Mains wiring sits in the corner of a metal tray under a wooden table top. We need a barrier over it and on its inner side. Measure from the tray's inside corner: across from the side wall, back from the front wall, up from the floor.

- Inlet at 42 across, up to 42 high; switch at 125 across; their wires reach about 60 back.
- Power supply: from 76 to 235 across, starting 73 back, 30 high. Its mains terminals, near 85 across, run from about 75 to 95 back and must be covered too.
- Corner angle: 15 mm legs, 1.5 thick, 5 to 44 high.
- Side wall: 4.5 mm holes at 36.5 and 91.5 back, 34.5 high, for screws from outside.
- A frame member lies 58 above the floor, from the front wall to 28 back.

If a live wire comes loose and touches the barrier, a fuse must blow. It is removed for service. 20 a year.

One sheet with two bends covers both sides, but for a gap at the wall's foot that the tray has to close: a wall that stands on the floor 155 mm across, a roof 47.5 mm up, and a 22 mm lip down the side wall. It is 104 mm deep, so the roof covers the wiring and the mains terminals. The roof clears the inlet below and the frame above.

I use 1 mm 5052 aluminium, which bends without cracking, cut by laser and folded on the brake. The wall is cut away over the power supply, with about 2.5 mm of clearance above it, and for 31.5 mm in front of it. One corner is notched for the angle.

The lip has two 5.4 mm holes for pressed-in nuts, so the screws go in from outside and nothing has to be held behind. But the sheet can't lift straight out while the tray hangs under the frame: its front 26 mm lie below the frame member with 11 mm of room. If the wall's foot reached to the power supply, the sheet couldn't slide back either, and the tray would have to come down for service. So the foot ends 31.5 mm short of the supply. With the table top, the screws and the earth wires off and the 24 V leads pulled aside, the sheet slides back 28 mm, lifts 33 mm to clear the supply, slides back 12 mm more to pass the earth stud on the frame member, then lifts out.

This leaves a gap 31.5 mm long and 32.5 mm high, where a loose wire could get through. I ask the tray's designer to close it with a fixed angle of bare 1.5 mm aluminium, 40 mm high with a 15 mm foot, from 31 to 71 mm back. It stands 1 mm beyond my wall, its foot pointing away from the mains wiring, on two M4 screws. A toothed washer between the foot and bare metal of the tray earths it, so that the fuse blows there too.

A 4 mm hole in the roof takes an earth stud. The sheet stays bare: anodising insulates, and the earth washer must bite into metal for the fuse to blow.

CAD program (build123d, mm):

```python
"""Mains guard. The tray's inside corner lies at x = 360.5, y = -54.5, z = 586.5; across runs towards -x, back towards +y."""

import math
from build123d import *

SIDES = (-1, 1)  # the two faces of the folded strip
WIDE_TUBE = (60, 30)
TOP_Z = 720
BOARD_T = 15
FRAME_TOP = TOP_Z - BOARD_T
FRAME_BOTTOM = FRAME_TOP - WIDE_TUBE[0]
FRONT_Y = -283  # face of the front tube and of the tray
TRAY_T = 1.5
TRAY_W = 724
TRAY_Z = 585
TRAY_H = FRAME_BOTTOM - TRAY_Z
TRAY_FLOOR = TRAY_Z + TRAY_T
GUARD_T = 1  # sheet between the mains wiring and the wooden top
GUARD_X = 205
GUARD_YS = (-279, -175)
GUARD_Z = 634
GUARD_LIP = 22
GUARD_NOTCHES = ((-240, 619), (355, -263))  # y and z clear of the power supply, even when the guard slides back from under the frame; x and y clear of the corner angle
GUARD_SCREWS = [(y, 621) for y in (-245, -190)]
GUARD_EARTH_AT = (318, -200)


def beside(side):
    return Rot(0, 90 * side, 0)


def polar(radius, angle):
    return radius * math.cos(math.radians(angle)), radius * math.sin(math.radians(angle))


def folded(start, heading, runs, thickness):
    """The section of a strip whose middle starts at a point; runs are (straight, bend to the left, radius), the last a straight alone."""
    here, edges = Vector(*start), []
    across = lambda way: Vector(*polar(thickness / 2, way + 90))
    edges.append(Edge.make_line(here - across(heading), here + across(heading)))
    for straight, *bend in runs:
        there = here + Vector(*polar(straight, heading))
        edges += [Edge.make_line(here + across(heading) * s, there + across(heading) * s) for s in SIDES]
        here = there
        if bend:
            angle, radius = bend
            square = math.copysign(90, angle)
            centre = here + Vector(*polar(radius, heading + square))
            ways = [heading + angle * part for part in (0, 0.5, 1)]
            spots = [centre - Vector(*polar(radius, way + square)) for way in ways]
            edges += [Edge.make_three_point_arc(*(p + across(way) * s for p, way in zip(spots, ways))) for s in SIDES]
            here, heading = spots[-1], ways[-1]
    edges.append(Edge.make_line(here - across(heading), here + across(heading)))
    return Face(Wire.combine(edges)[0])


CLINCH = {3: (4.2, 6.3, 1.5), 4: (5.4, 7.9, 2)}  # self-clinching nuts: hole, body, its height
STUD_HOLE = 4
TRAY_INSIDE = (TRAY_W / 2 - TRAY_T, FRONT_Y + TRAY_T)  # the left front corner
GUARD_R = 1.5 * GUARD_T  # middle of the sheet
GUARD_D = GUARD_YS[1] - GUARD_YS[0]
GUARD_Y = sum(GUARD_YS) / 2
GUARD_START = (GUARD_X + GUARD_T / 2, TRAY_FLOOR)
GUARD_RUNS = [(GUARD_Z - TRAY_FLOOR - 2 * GUARD_T, -90, GUARD_R), (TRAY_INSIDE[0] - GUARD_X - 4 * GUARD_T, -90, GUARD_R), (GUARD_LIP - 2 * GUARD_T,)]

(supply_y, supply_z), (corner_x, corner_y) = GUARD_NOTCHES
with BuildPart() as guard:  # with the desk's x and z
    with BuildSketch(Plane.XZ):
        add(folded(GUARD_START, 90, GUARD_RUNS, GUARD_T))
    extrude(amount=GUARD_D / 2, both=True)
    with Locations((GUARD_X, supply_y - GUARD_Y, supply_z)):
        Box(4 * GUARD_T, GUARD_D, TRAY_H, align=(Align.CENTER, Align.MIN, Align.MAX), mode=Mode.SUBTRACT)
    with Locations((corner_x, corner_y - GUARD_Y, GUARD_Z)):
        Box(GUARD_LIP, GUARD_D, TRAY_H, align=(Align.MIN, Align.MAX, Align.CENTER), mode=Mode.SUBTRACT)
    with Locations(*[Pos(TRAY_INSIDE[0], y - GUARD_Y, z) * beside(1) for y, z in GUARD_SCREWS]):
        Hole(CLINCH[4][0] / 2, 2 * GUARD_T)
    with Locations((GUARD_EARTH_AT[0], GUARD_EARTH_AT[1] - GUARD_Y, GUARD_Z)):
        Hole(STUD_HOLE / 2, 2 * GUARD_T)

result = guard.part
```
